Fan noise leaves a compressor by the same opening that lets the cooling air in. The duct wall opposite that opening is bare steel and throws the sound straight out. Please line it.

The wall is flat and upright. Counting from its lower front corner, the free area runs from 65 to 395 mm along and from 4 to 156 mm up. A pipe fitting sits above it, an anchor bolt needs spanner room in front of it, and a folded flange ends it behind. The duct is 63 mm wide at this place, and at least 45 mm must stay open for the air.

The air is at room temperature, dusty and sometimes damp. Nothing touches the lining in use. It has to go in by hand over a 64 mm high tunnel. One goes into each of 1,500 machines a year.

Sound has to be soaked up here in little depth, which calls for a soft, open sheet: foam, glued to the wall.

I make it 12 mm thick. Of the 63 mm duct, 51 mm stays open. The sheet is 320 × 130 mm and so covers more than four fifths of the free area. It leaves 10 mm in length and 22 mm in height, enough to place it by hand without a jig and to keep off the fitting and the bolt.

The outline is a plain rectangle, cut on a steel-rule die in one stroke. Its corners have a 3 mm radius, so the rule can be bent round them and no sharp tip is left to peel. The foam bends as it goes over the tunnel, so it needs no joint.

The part in CadQuery (millimetres):

```python
"""Duct lining.

The origin is the middle of the glued face, not the wall's corner; x runs along the wall, y up it and z into the duct.
"""

import cadquery as cq

FOAM_T = 12
DUCT_LINING = (320, 130)


def make_foam(width, height, thickness=FOAM_T):
    return (
        cq.Workplane("XY")
        .box(width, height, thickness, centered=(True, True, False))
        .edges("|Z")
        .fillet(3)
    )


result = make_foam(*DUCT_LINING)
```
